Please design an undriven slide that supports one end of a long load plate; 500 a year. Heights count from the beam's underside, x and y from the slide's middle.
- Four carriages, 34 mm wide and 40 long, at x = ±52.5, y = ±58, tops at 60 mm, each with four M4 threads on a 26 mm square. Their grease ports are at y = ±32.75.
- The beam's ribs reach 51 mm within x = ±31; its deck is at 38 mm.
- Load plate at 76 mm: M6 screws with 9 mm centring sleeves at x = ±30, y = ±20 and ±60, and at x = ±60, y = ±20.
- Two M4 stud buffers at the +y end, x = ±74, height 46 mm.

Up to 200 mm long and 180 mm wide over the grease nipples. Load up to 5,600 N down or sideways. The two rails are never perfectly parallel.

Everything but the holes is the same along y, so the section is extruded in 6063-T6, sawn to 180 mm, milled in the channel that locates the carriages, drilled and anodised.

The body is 156 mm wide and 16 mm thick over the carriages. In the middle it reaches down to 52.5 mm, 1.5 mm above the ribs, which gives the blind M6 holes 23.5 mm of metal. Skirts down to 41 mm hold the buffers.

The -x channel is 34.2 mm wide, and its outer shoulder lies against the carriages as the datum. The +x channel is 35 mm, so those carriages find their own place across the slide before their screws are tightened, and aren't forced to a fixed rail spacing. After that they are fixed too, and only the guides' own play and give take up what the rails are out of parallel along the travel. So the rails must be parallel within the guide maker's limit over the whole travel; beyond it the carriages bind.

Sixteen M4 screws sit in 5 mm counterbores, below the load face. Grease enters through four M6 nipples in the sides, at 68 mm height, and 3 mm drillings turn down to the ports. Seats of 9 mm, 2.1 mm deep, take the centring sleeves.

CAD program (build123d, mm):

```python
"""Extra slide."""

from math import radians, tan
from build123d import *

CLEAR = {2: 2.4, 4: 4.5, 5: 5.5, 6: 6.6}  # clearance holes, ISO 273
COUNTERBORE = {4: 7.5, 5: 9.5, 6: 11}
PITCH = {2: 0.4, 3: 0.5, 4: 0.7, 5: 0.8, 6: 1.0}
SLIDE_W = 156
LOAD_FACE = 76
EXTRA_L = 180
BUFFER_M = 4
SEAT_Z = 36
RAIL_X = 52.5
GUIDE_H = 24
CARRIAGE_W = 34
CARRIAGE_L = 40
CARRIAGE_HOLES = 26
WIPER_L = 10.5
CARRIAGE_Z = SEAT_Z + GUIDE_H
SKIRT_Z, BELLY_Z, CARRIAGE_ROOM, SLIDE_R = 41, 52.5, 35, 2
CARRIAGE_INSET, CARRIAGE_SINK = 32, 5
DATUM_PLAY = 0.2  # on the far side of a carriage that lies against the datum shoulder
BUFFER_X, BUFFER_Z, BUFFER_THREAD = 74, 46, 7.5
LOAD_HOLES = [(x, y) for x in (-30, 30) for y in (-60, -20, 20, 60)]  # M6
LOAD_HOLES_THROUGH = [(x, y) for x in (-60, 60) for y in (-20, 20)]  # M6
LOAD_THREAD, CENTRING_D, CENTRING_DEEP = 13, 9, 2.1  # seats for 9 mm centring sleeves
GREASE_Z, GREASE_D, GREASE_THREAD = 68, 3, 8
BOTTOM = (Align.CENTER, Align.CENTER, Align.MIN)


def corners(w, h):
    return [(a * w / 2, b * h / 2) for a, b in ((1, 1), (-1, 1), (-1, -1), (1, -1))]


def half_section(outside, inside=None):
    """The face that is revolved about z."""
    inside = inside or [(0, outside[0][1]), (0, outside[-1][1])]
    with BuildSketch(Plane.XZ) as section:
        Polygon(*outside, *inside[::-1], align=None)
    return section.sketch


def rounded(points, plane=Plane.XY):
    """A face through points (x, y) or (x, y, corner radius)."""
    with BuildSketch(plane) as face:
        Polygon(*[p[:2] for p in points], align=None)
        for radius in sorted({p[2] for p in points if len(p) > 2}):
            spots = [Vector(p[:2]) for p in points if p[2:] == (radius,)]
            fillet([v for v in face.vertices() if any((Vector(v) - s).length < 1e-4 for s in spots)], radius)
    return face.sketch


def drill_depth(m, thread):
    return thread + 3 * PITCH[m]


def tapped(m, thread):
    """A blind tapped hole that runs down from z = 0, with its core drilling and drill point."""
    core, deep = (m - PITCH[m]) / 2, drill_depth(m, thread)
    with BuildPart() as hole:
        revolve(half_section([(0, -deep - core * tan(radians(20))), (core, -deep), (core, -thread), (m / 2, -thread), (m / 2, 0)], [(0, 0)]), Axis.Z)
    return hole.part


def facing(point, way):
    """A place on a face whose outward normal is way."""
    return Plane(point, z_dir=way).location


DATUM_ROOM, DATUM_X = CARRIAGE_W + DATUM_PLAY, RAIL_X - DATUM_PLAY / 2


def slide_outline(stock=0):
    """The channel on -x has the stock, and its outer shoulder is the datum of its carriages; in the other they find their own place."""
    def half(middle, room):
        belly, skirt = middle - room / 2, middle + room / 2
        return [(belly, BELLY_Z, 1), (belly, CARRIAGE_Z), (skirt, CARRIAGE_Z), (skirt, SKIRT_Z, 1), (SLIDE_W / 2, SKIRT_Z, 1), (SLIDE_W / 2, LOAD_FACE, SLIDE_R)]
    return half(RAIL_X, CARRIAGE_ROOM) + [(-x, *rest) for x, *rest in half(DATUM_X, DATUM_ROOM - 2 * stock)[::-1]]


def carriage_spots(length):
    return corners(2 * RAIL_X, length - 2 * CARRIAGE_INSET)


def carriage_holes(length):
    return [(x + u, y + v) for x, y in carriage_spots(length) for u, v in corners(CARRIAGE_HOLES, CARRIAGE_HOLES)]


def grease_spots(length):
    return corners(2 * RAIL_X, length - 2 * CARRIAGE_INSET - CARRIAGE_L - WIPER_L)


def nipple_places(length):
    return [facing((x / RAIL_X * SLIDE_W / 2, y, GREASE_Z), (x, 0, 0)) for x, y in grease_spots(length)]


def buffer_places(length, ways):
    return [facing((x, way * length / 2, BUFFER_Z), (0, way, 0)) for way in ways for x in (-BUFFER_X, BUFFER_X)]


def slide_body(length, buffer_ends):
    with BuildPart() as slide:
        extrude(rounded(slide_outline(), Plane.XZ), length / 2, both=True)
        with Locations(*[(x, y, LOAD_FACE) for x, y in carriage_holes(length)]):
            CounterBoreHole(CLEAR[4] / 2, COUNTERBORE[4] / 2, CARRIAGE_SINK, LOAD_FACE - CARRIAGE_Z)
        with Locations(*[(x, y, LOAD_FACE) for x, y in LOAD_HOLES]):
            add(tapped(6, LOAD_THREAD), mode=Mode.SUBTRACT)
            Hole(CENTRING_D / 2, CENTRING_DEEP)
        with Locations(*[(x, y, LOAD_FACE) for x, y in LOAD_HOLES_THROUGH]):
            CounterBoreHole(6 / 2, CENTRING_D / 2, CENTRING_DEEP, LOAD_FACE - CARRIAGE_Z)
        with Locations(*nipple_places(length)):
            add(tapped(6, GREASE_THREAD), mode=Mode.SUBTRACT)
            Hole(GREASE_D / 2, SLIDE_W / 2 - RAIL_X + GREASE_D)
        with Locations(*[(x, y, CARRIAGE_Z) for x, y in grease_spots(length)]):
            Cylinder(GREASE_D / 2, GREASE_Z - CARRIAGE_Z + GREASE_D, align=BOTTOM, mode=Mode.SUBTRACT)
        with Locations(*buffer_places(length, buffer_ends)):
            add(tapped(BUFFER_M, BUFFER_THREAD), mode=Mode.SUBTRACT)
    return slide.part


with BuildPart() as slide:
    add(slide_body(EXTRA_L, (1,)))

result = slide.part
```
